Design the vacuum tube for a CF16 feedthrough port; we need 500 a year, five for each manipulator. It leads from the chamber through the base flange and carries the port's knife edge.

Take the base's sealing face as z 0. The 304L base is 20 mm thick, with an 18 mm bore for the tube. A bolt ring lies on it, with an 18.1 mm bore that opens to 21.4 mm at z 24. The port's face is at z 27.5. The ring's six M4 screws press a copper gasket onto the knife edge: 18.3 mm diameter, its tip 0.65 mm under the face, within 0.04 mm.

Keep 16 mm clear inside. The chamber's own gasket reaches up to z 1 and lies partly under the bore, so leave room there. The inside sees 1e-10 mbar, the outside 1 bar, with bakes at 200 °C. Helium leaks must stay under 1e-9 mbar l/s.

Because this part seals at both ends, it is one piece of 304L turned from bar. It is TIG welded to the base from the vacuum side, so the gap round the tube opens to air and traps no gas.

The tube is 17.95 mm outside and 16 mm inside. Where the mouth opens to 16.3 mm the wall is 0.8 mm, and 1 bar stresses it by only 0.1 MPa x 9 / 0.8 = 1.1 MPa. It ends at z 4, which keeps the weld 3 mm above the chamber's gasket.

The head is 21.35 mm across, and its shoulder sits on the bolt ring's ledge. The 18.3 mm knife edge stands just outside the ledge's 18.1 mm bore, so the gasket's load goes straight down into the ring. Outside the tip, the face falls at 20 degrees right to the rim; the ring supplies the gasket's wall. Shoulder and knife edge are finished in one chucking, which holds the tip's height.

CAD program (FreeCAD, mm):

```python
"""Port neck. Origin in the port's face; its head carries the CF16 knife edge."""

import FreeCAD as App
import Part
from FreeCAD import Vector
from math import radians, tan

BREAK = 0.3
KNIFE_DEPTH, KNIFE_FLOOR, KNIFE_ANGLE, KNIFE_BACK = 0.65, 1.2, 20, 0.2
KNIFE_LAND = 0.1  # the flat on the tip, where its height is gauged
BASE_T = 20
MINI_T = 7.5
MINI_RECESS = 21.4
MINI_KNIFE = 18.3
MINI_BORE = 16
MOUTH_D, MOUTH_DEPTH = 16.3, 6.5
NECK_D, NECK_HEAD_DEPTH, WELD_PLAY = 18, 3.5, 0.05
NECK_Z = 4  # the neck's weld lies up in its bore, clear of the base's gasket
PORT_FACE = BASE_T + MINI_T
NECK_L = PORT_FACE - NECK_Z
INSERT_PLAY = 0.05


def profile(*points):
    """A closed outline in the XZ plane; for a turned piece the points are (radius, z)."""
    corners = [Vector(r, 0, z) for r, z in points]
    return Part.Face(Part.makePolygon(corners + corners[:1]))


neck_r = (NECK_D - WELD_PLAY) / 2
head_r = (MINI_RECESS - INSERT_PLAY) / 2
outer, inner = (MINI_KNIFE + KNIFE_LAND) / 2, (MINI_KNIFE - KNIFE_LAND) / 2
wall_depth = KNIFE_DEPTH + (head_r - outer) * tan(radians(KNIFE_ANGLE))

neck = profile(
    (MINI_BORE / 2, -NECK_L),
    (neck_r, -NECK_L),
    (neck_r, -NECK_HEAD_DEPTH),
    (head_r - BREAK / 2, -NECK_HEAD_DEPTH),
    (head_r, -NECK_HEAD_DEPTH + BREAK / 2),
    (head_r, -wall_depth),
    (outer, -KNIFE_DEPTH),
    (inner, -KNIFE_DEPTH),
    (inner - KNIFE_BACK, -KNIFE_FLOOR),
    (MOUTH_D / 2, -KNIFE_FLOOR),
    (MOUTH_D / 2, -MOUTH_DEPTH),
    (MINI_BORE / 2, -MOUTH_DEPTH),
).revolve(Vector(0, 0, 0), Vector(0, 0, 1), 360)

result = neck
Part.show(result)
```
